The condenser under a microscope's stage is raised and lowered by one small knob, and needs the shaft that links knob and rack. Distances are along its axis from the rack's inner face, z = 0.

- Rack: module 0.5, from z = 0 to 4, pitch line 5 mm from the axis. A fixed wall lies at z = 0.
- Bearing: an 8 mm reamed bore in the condenser's carrier, from z = 5 to 20.
- Knob: moulded, bore 5.94 mm and 7 mm deep, its hub face at z = 21. A spring washer, bore 8.4 mm, works between carrier and knob.
- The condenser, about 10 N, must stay where it is left.
- Travel 21 mm, in less than one turn.
- Quantity: 400 yearly.

Twenty teeth of module 0.5 give the 5 mm pitch radius and 31.4 mm a turn, so 21 mm takes 241 degrees.

I turn pinion and shaft as one piece of 42CrMo4 and hob the teeth. The tooth root, 8.75 mm, is larger than the 7.97 mm journal, so the hob runs out clear of the bearing surface. The teeth span z = 0.2 to 5: clear of the wall, and 3.8 mm deep in the rack.

The 11 mm pinion is also the thrust face. The journal runs on to z = 21, where it steps down to 6 mm, and the knob is pressed on against that step. The washer then pulls the pinion against the carrier, and this friction holds the condenser. It has to resist 10 N × 5 mm = 50 N mm. The 6 mm end is 6.9 mm long and stops just short of the end of the knob's bore.

CAD program (FreeCAD, mm):

```python
"""Condenser pinion."""

from math import acos, cos, degrees, pi, radians, sin, tan
import FreeCAD as App
import Part
from FreeCAD import Vector

Z = Vector(0, 0, 1)
MODULE, PINION_TEETH = 0.5, 20
EDGE = 0.3


def polar(r, angle, z):
    return Vector(r * cos(radians(angle)), r * sin(radians(angle)), z)


def turned(*points):
    """Revolves an (r, z) outline around Z."""
    spots = [Vector(r, 0, z) for r, z in points]
    face = Part.Face(Part.makePolygon(spots + spots[:1]))
    return face.revolve(Vector(0, 0, 0), Z, 360)


def teeth(blank, module, count, a, b):
    """Cuts 20 degree involute teeth from z = a to b, with a tooth on +x and a backlash of a tenth of the module."""
    pitch = module * count / 2
    base, root, tip = pitch * cos(radians(20)), pitch - 1.25 * module, pitch + 1.1 * module

    def involute(r):
        t = acos(min(base / r, 1))
        return degrees(tan(t) - t)

    def flank(r, side):
        return polar(r, side * (degrees((pi / 2 + 0.1) / count) + involute(r) - involute(pitch)), a)

    outside = Vector(tip + module, 0, a)
    edges = [
        Part.Arc(flank(root, -1), flank(pitch, -1), flank(tip, -1)).toShape(),
        Part.LineSegment(flank(tip, -1), outside).toShape(),
        Part.LineSegment(outside, flank(tip, 1)).toShape(),
        Part.Arc(flank(tip, 1), flank(pitch, 1), flank(root, 1)).toShape(),
        Part.LineSegment(flank(root, 1), flank(root, -1)).toShape(),
    ]
    gap = Part.Face(Part.Wire(edges)).extrude(Z * (b - a))
    gaps = [gap.rotated(Vector(0, 0, 0), Z, (k + 0.5) * 360 / count) for k in range(count)]
    return blank.cut(gaps).removeSplitter()


blank = turned(
    (0, 0.2),
    (0, 27.9),
    (6 / 2 - EDGE, 27.9),
    (6 / 2, 27.9 - EDGE),
    (6 / 2, 21),
    (7.97 / 2 - EDGE, 21),
    (7.97 / 2, 21 - EDGE),
    (7.97 / 2, 5),
    (11 / 2 - EDGE, 5),
    (11 / 2, 5 - EDGE),
    (11 / 2, 0.2 + EDGE),
    (11 / 2 - EDGE, 0.2),
)

result = teeth(blank, MODULE, PINION_TEETH, 0.2, 5)
Part.show(result)
```
